- Covers the left side of a hospital delivery robot; 800 a year.
- Datum: the floor midway between the drive wheels, x to the right, y forward, z up.
- The back panel ends at y −228 and the front panels start at y 176. The outer face runs flush with both.
- From z 270 to 770 that face lies at x −197 at the rear seam, −229.7 in the middle and −224.5 at the front seam. By z 990 the rear corner has drawn in by about 35 and the front one by about 19.
- A lid covers the top edge. Its rim slopes 12° down toward the front and passes z 990 at y 0.
- The drive wheel, 170 across, has its axle at y 0, z 85.
- Trolleys knock it, and it is wiped daily with disinfectant.

This is a large, gently curved cover that needs toughness more than strength. I vacuum form it in 3 mm ABS and rout the edges. At 800 a year a one-sided tool is enough for a piece almost a metre tall.

The panel runs from y −226.5 to 174.5, which leaves a gap of 1.5 mm at each seam. Its top edge follows the lid's 12° slope and reaches 5 mm past the rim's plane, so the lid hides the cut. The edge therefore falls from about z 1043 at the rear to 958 in front.

The foot is at z 82. Around the axle it rises in an arch 240 mm wide, with its top at z 116, which bares the wheel's hub. The face has no holes, so there is nothing to collect dirt, and whatever holds the panel has to sit behind it.

CAD program (CadQuery, mm):

```python
"""Left panel."""

import math
import cadquery as cq

WALL = 3
GAP = 1.5
BACK, FRONT = -274.5, 267
CORNER_X = 223.5  # the corners' reach; the bowed sides stand 6 further out
BACK_R, BACK_CORNER_R, SIDE_R = 750, 105, 2500
FRONT_R, FRONT_CORNER_R = 1000, 65
SKIN = [  # z, reach of the rear corners, reach of the front corners, y of the back
    (40, 206, CORNER_X, -267), (90, 211, CORNER_X, -270), (170, 218, CORNER_X, -273), (270, CORNER_X, CORNER_X, BACK), (770, CORNER_X, CORNER_X, BACK),
    (833, 222, 222, -273), (890, 207, 217, -268), (940, 196, 212, -263), (990, 189, 205, -259), (1090, 184, 194, -254)]
SKIN_STEP = 25
BACK_SEAM = -228
FRONT_SEAM = 176
SIDE_FOOT = 82
ARCH_HALF, ARCH_TOP = 120, 116
LID_SLOPE, LID_EDGE_Z, LID_LAP = 12, 990, 5  # the plane of the lid's rim, its height at y = 0, and how far the panels reach under it


def tan(degrees):
    return math.tan(math.radians(degrees))


def plan_arcs(rear_x, front_x, back, front, radii=(BACK_R, BACK_CORNER_R, FRONT_CORNER_R, FRONT_R)):
    """Centres and radii of the five tangent arcs of a plan's right half: back, rear corner, side, front corner, front."""
    back_r, rear_r, fore_r, front_r = radii
    back_c, front_c = cq.Vector(0, back + back_r), cq.Vector(0, front - front_r)
    rear_c = cq.Vector(rear_x - rear_r, back_c.y - math.sqrt((back_r - rear_r) ** 2 - (rear_x - rear_r) ** 2))
    fore_c = cq.Vector(front_x - fore_r, front_c.y + math.sqrt((front_r - fore_r) ** 2 - (front_x - fore_r) ** 2))
    span, way = (fore_c - rear_c).Length, (fore_c - rear_c).normalized()
    along = ((SIDE_R - rear_r) ** 2 - (SIDE_R - fore_r) ** 2 + span ** 2) / (2 * span)
    side_c = rear_c + way * along + cq.Vector(-way.y, way.x) * math.sqrt((SIDE_R - rear_r) ** 2 - along ** 2)
    return [(back_c, back_r), (rear_c, rear_r), (side_c, SIDE_R), (fore_c, fore_r), (front_c, front_r)]


def plan(arcs, inset=0.0):
    """The closed plan of those arcs, drawn in by inset."""
    ways = [((b[0] - a[0]) if a[1] > b[1] else (a[0] - b[0])).normalized() for a, b in zip(arcs, arcs[1:])]
    ends = [c + way * (r - inset) for (c, r), way in zip(arcs, ways)]
    mids = [c + way.normalized() * (r - inset)
            for (c, r), way in zip(arcs, [cq.Vector(0, -1), *(a + b for a, b in zip(ways, ways[1:])), cq.Vector(0, 1)])]
    right = [p for two in zip(mids, ends) for p in two]
    ring = right[1:] + [mids[-1]] + [cq.Vector(-p.x, p.y) for p in right[::-1]] + [right[1]]
    return cq.Wire.assembleEdges([cq.Edge.makeThreePointArc(*ring[k:k + 3]) for k in range(0, 16, 2)])


def skin_row(z):
    """The skin's plan at a height, on curves through the rows that never overshoot them."""
    rates = [[(v - u) / (b[0] - a[0]) for u, v in zip(a[1:], b[1:])] for a, b in zip(SKIN, SKIN[1:])]
    slopes = [rates[0], *([2 * p * q / (p + q) if p * q > 0 else 0 for p, q in zip(a, b)] for a, b in zip(rates, rates[1:])), rates[-1]]
    k = max(i for i in range(len(SKIN) - 1) if SKIN[i][0] <= z)
    h = SKIN[k + 1][0] - SKIN[k][0]
    t = (z - SKIN[k][0]) / h
    row = [(1 + 2 * t) * (1 - t) ** 2 * a + t * (1 - t) ** 2 * h * p + t * t * (3 - 2 * t) * b + t * t * (t - 1) * h * q
           for a, b, p, q in zip(SKIN[k][1:], SKIN[k + 1][1:], slopes[k], slopes[k + 1])]
    return plan_arcs(*row, FRONT)


def skin(inset=0.0):
    """The tower as one solid, or the room that lies inset inside it."""
    return cq.Solid.makeLoft([plan(skin_row(z), inset).moved(cq.Location(cq.Vector(0, 0, z)))
                              for z in range(SKIN[0][0], SKIN[-1][0] + 1, SKIN_STEP)])


def under_lid(y):
    """The height of a panel's top edge."""
    return LID_EDGE_Z - y * tan(LID_SLOPE) + LID_LAP


def make_right_panel():
    rear, fore = BACK_SEAM + GAP, FRONT_SEAM - GAP
    return (
        cq.Workplane("YZ")
        .moveTo(ARCH_HALF, SIDE_FOOT)
        .lineTo(fore, SIDE_FOOT)
        .lineTo(fore, under_lid(fore))
        .lineTo(rear, under_lid(rear))
        .lineTo(rear, SIDE_FOOT)
        .lineTo(-ARCH_HALF, SIDE_FOOT)
        .threePointArc((0, ARCH_TOP), (ARCH_HALF, SIDE_FOOT))
        .close()
        .extrude(300)
        .intersect(cq.Workplane(obj=skin()))
        .cut(cq.Workplane(obj=skin(WALL)))
    )


result = make_right_panel().mirror("YZ")
```
